The right flank of a tracked robot's sealed hull carries that side's running gear; points are (x, z) in mm, x rearward from midway between the axles, z from the ground. It closes a 3 mm folded tub spanning x −362 to 345, z 68 to 166.5, with a 15 mm nose radius and a 27 mm rear slope, carries a 5 mm deck frame welded along its top edge, and holds two axle cartridges (34 mm spigots, M4 on a 44 mm circle) at (±304.8, 98.75), each loaded by 455 N acting 55 mm outboard. Also attached are a gear case inside (M4 at (286.3, 125.1), (214.6, 133.6), (208.4, 90.1), (279.7, 78.5); 3 mm dowels at (230.2, 133.2), (223.6, 86.2); 10 mm pin at (265.8, 104.2)), an idler arm adjusted from outside (M6 at (−347.5, 144), (−345.5, 117.4), (−323.5, 155.6)), its jack (M5 at (−305, 135.6), (−293, 156.4)), a roller bracket (M5 at x −75, 10, 95, z 80) and a battery box (M4 at x −116, 126, z 108, 145; 16 mm plug at (150, 143)); 40 yearly.

Nearly everything bolts on from outside, so the plate itself must hold threads. I cut it from 5 mm 5052-H32, which welds to the tub and gives an M4 screw seven turns. The cartridge load tips its flange with 25 N m, about 270 N on each of the two most loaded screws.

Three pockets milled in the inner face leave a 2.5 mm skin and save about 0.18 kg. They stop short of every thread: the middle one starts at z 92, above the bracket's screws at z 80.

The idler arm's bolts are loosened in service, so they get 9 mm holes, countersunk for closed rivet nuts that keep water out. The outer edge is rounded 3 mm except along the top. The two 34 mm axle seats are bored after welding, because weld heat would pull them out of line. The gear case's two dowel holes and its 10 mm pin hole are finished in the same setting, as they fix its gears' distance from the rear axle.

The model, in build123d:

```python
"""Right side, lying flat: the robot's x runs along x and its z along y; the outer face is at z = 0, the inner at z = 5."""

import math
from build123d import *

Z = Vector(0, 0, 1)
CUT = Mode.SUBTRACT
CLEAR = {2: 2.4, 2.5: 2.9, 3: 3.4, 4: 4.5, 5: 5.5, 6: 6.6}  # ISO 273 medium
HULL_FRONT = -362
HULL_REAR = 345
HULL_FLOOR, HULL_TOP = 68, 171.5
TUB_T = 3
SIDE_T = 5
FRAME_T = 5
HULL_EDGE_R = 3
SIDE_POCKETS, SIDE_POCKET_TOP, SIDE_SKIN = [(-270, -138, 77), (-86, 114, 92), (166, 196, 77)], 159, 2.5  # from x, to x, from z
TUB_NOSE_R, TUB_BEND_R, TUB_SLOPE = 12, 4, 27
FRAME_Z = HULL_TOP - FRAME_T
WHEELBASE, WHEEL_D = 609.6, 171.5
BELT_T = 6
CLEAT_H = 7
AXLE_Z = CLEAT_H + BELT_T + WHEEL_D / 2
CARTRIDGE_D = 34
FLANGE_R = 22
GEAR_M = 1.25
GEAR_TEETH = 32
TRANSFER_TEETH = 31
PINION_TEETH = 19
TRANSFER_X = GEAR_M * (GEAR_TEETH + TRANSFER_TEETH) / 2
TRANSFER_PIN = (10, 45)
CASE_REACH = {-1: GEAR_M * (GEAR_TEETH + PINION_TEETH) / 2, 1: TRANSFER_X + GEAR_M * (TRANSFER_TEETH + PINION_TEETH) / 2}  # from axle to motor
CASE_LEAN = {-1: 55, 1: 8}
CASE_SCREWS = {s: [(22, -23.5), (reach + 23.6, -22), (reach + 23.6, 22), (22, 23.5)] for s, reach in CASE_REACH.items()}
CASE_DOWELS = {s: [(reach + 8, -23.7), (reach + 8, 23.7)] for s, reach in CASE_REACH.items()}
IDLER_X = -493
IDLER_Z = 228
IDLER_ARM_SLOPE = 30
IDLER_BOLTS = [(168, 0), (183, -22), (183, 22)]
RIVET_NUT_HOLE = 9
RIVET_NUT_HEAD = 10
JACK_AT = (209, 26)
JACK_SCREWS = [(0, -12), (0, 12)]
RAIL_X = 10
BRACKET_SCREWS = (-85, 0, 85)
BRACKET_SCREW_Z = 80
BAY_X = 14
BAY_Z = 93
BAY_SCREWS, BAY_CABLE = [(x, z) for x in (-130, 112) for z in (15, 52)], (136, 50)


def polar(r, angle):
    return Vector(r, 0).rotate(Axis.Z, angle)


def ring_of(r, count, start=0):
    return [tuple(polar(r, start + k * 360 / count))[:2] for k in range(count)]


def level(points, z):
    return [(x, y, z) for x, y in points]


def facing(point, way):
    """A place at point whose z runs along way."""
    return Location(Plane(origin=point, z_dir=way))


def drill(points, way, d, depth, mode=CUT):
    with Locations(*[facing(Vector(p) + way * depth / 2, way) for p in points]):
        Cylinder(d / 2, depth, mode=mode)


def funnel(points, way, mouth, d):
    """A 90 degree countersink from mouth down to d."""
    with Locations(*[facing(Vector(p) + way * (mouth - d) / 4, way) for p in points]):
        Cone(mouth / 2, d / 2, (mouth - d) / 2, mode=CUT)


def outline(points, plane=Plane.XY):
    """A polygon; a third number rounds that corner."""
    points = [tuple(p) for p in points]
    area = sum(a[0] * b[1] - a[1] * b[0] for a, b in zip(points, points[1:] + points[:1]))
    with BuildSketch(plane) as sketch:
        Polygon(*[p[:2] for p in points[::1 if area > 0 else -1]], align=None)
        for p in points:
            if len(p) > 2 and p[2]:
                fillet(sketch.vertices().sort_by_distance((p[0], p[1], 0))[0], p[2])
    return sketch.sketch


def rounded(xs, ys, r, plane=Plane.XY):
    return outline([(xs[0], ys[0], r), (xs[1], ys[0], r), (xs[1], ys[1], r), (xs[0], ys[1], r)], plane)


def hull_section(inset):
    front, rear, floor, slope = HULL_FRONT + inset, HULL_REAR - inset, HULL_FLOOR + inset, TUB_SLOPE - inset * (2 - math.sqrt(2))
    bend = TUB_BEND_R + TUB_T - inset
    return [(front, FRAME_Z), (front, floor, TUB_NOSE_R + TUB_T - inset), (rear - slope, floor, bend), (rear, floor + slope, bend), (rear, FRAME_Z)]


def swung(points, about, angle):
    return [tuple(Vector(about) + Vector(p).rotate(Axis.Z, angle))[:2] for p in points]


def shifted(points, by):
    return [(x + by[0], y + by[1]) for x, y in points]


s = 1

outer, inward = (0, Z) if s > 0 else (SIDE_T, -Z)
on_case = lambda points: swung(points, (WHEELBASE / 2, AXLE_Z), 180 - CASE_LEAN[s])
on_idler_arm = lambda points: swung(points, (IDLER_X, IDLER_Z), -IDLER_ARM_SLOPE)
with BuildPart() as side:
    extrude(outline(hull_section(0)), SIDE_T)
    fillet(side.edges().filter_by_position(Axis.Z, outer, outer).sort_by(Axis.Y)[:-1], HULL_EDGE_R)
    for x0, x1, low in SIDE_POCKETS:  # on the inner face
        extrude(rounded((x0, x1), (low, SIDE_POCKET_TOP), 8, Plane.XY.offset(SIDE_SKIN if s > 0 else 0)), SIDE_T - SIDE_SKIN, mode=CUT)
    holes = lambda points, d: drill(level(points, 0), Z, d, SIDE_T)
    for x in (-WHEELBASE / 2, WHEELBASE / 2):
        holes([(x, AXLE_Z)], CARTRIDGE_D)
        holes([(x + a, AXLE_Z + b) for a, b in ring_of(FLANGE_R, 4, 45)], 4)
    holes(on_case(CASE_SCREWS[s]), CLEAR[4])  # gear case
    holes(on_case(CASE_DOWELS[s]), 3)
    if s > 0:
        holes(on_case([(TRANSFER_X, 0)]), TRANSFER_PIN[0])
    holes(on_idler_arm(IDLER_BOLTS), RIVET_NUT_HOLE)
    funnel(level(on_idler_arm(IDLER_BOLTS), outer), inward, RIVET_NUT_HEAD + 0.2, RIVET_NUT_HOLE)
    holes(on_idler_arm(shifted(JACK_SCREWS, JACK_AT)), 5)
    holes([(RAIL_X + x, BRACKET_SCREW_Z) for x in BRACKET_SCREWS], 5)
    holes([(BAY_X + s * x, BAY_Z + z) for x, z in BAY_SCREWS], 4)
    holes([(BAY_X + s * BAY_CABLE[0], BAY_Z + BAY_CABLE[1])], 16.2)  # the pack plug's M16 bush

result = side.part
```
